On each axle end of a magnetic welding crawler, a collar keeps the wheel at its distance from the axle's bearing and turns with both. With the wheel's outer face as datum, the bearing begins 1.5 mm further out; it is 15 × 28 × 7 mm, and its inner ring is 19.2 mm across at the face, with the standing outer parts beginning just beyond. The wheel's end disc is magnetised steel with a 20 mm bore that opens to 21 mm at the mouth, and the axle steps down from 20 to 15 mm 0.1 mm inside the datum. The collar may have to pass 140 N along the axle, and 800 are made a year.

Both neighbours want a different width. Toward the wheel the collar is a flange 26 mm across, because anything under 21 mm would drop into the disc's bore. Toward the bearing it steps down to an 18.6 mm nose, which touches the 19.2 mm inner ring only.

The flange is 1 mm thick and the nose 0.5 mm long, so together they fill the 1.5 mm. The axle's shoulder ends 0.1 mm below the wheel's face, so the collar bears on the wheel and not on the shoulder. A 15.1 mm bore slides over the journal.

Stainless 303 turns cleanly and is practically non-magnetic, so it does not lead the wheel's field and the grit that follows it into the bearing. At 140 N the nose carries 140/93 = 1.5 MPa. The collars are tumbled to take off burrs.

The model, in FreeCAD:

```python
"""Axle collar."""

import FreeCAD as App
import Part
from FreeCAD import Vector

BODY_Y = 56
WHEEL_W = 32
AXLE_BEARING = (15, 28, 7)
GEAR_HUB_L = 25
STACK_Y = GEAR_HUB_L / 2 + WHEEL_W
PLATE_T = 10
PLATE_Y = BODY_Y - PLATE_T

length = PLATE_Y - STACK_Y
collar = Part.makeCylinder(13, 1)
collar = collar.fuse(Part.makeCylinder(9.3, length))  # the nose bears on the inner ring only
collar = collar.cut(Part.makeCylinder((AXLE_BEARING[0] + 0.1) / 2, length + 2, Vector(0, 0, -1)))

result = collar.removeSplitter()
Part.show(result)
```
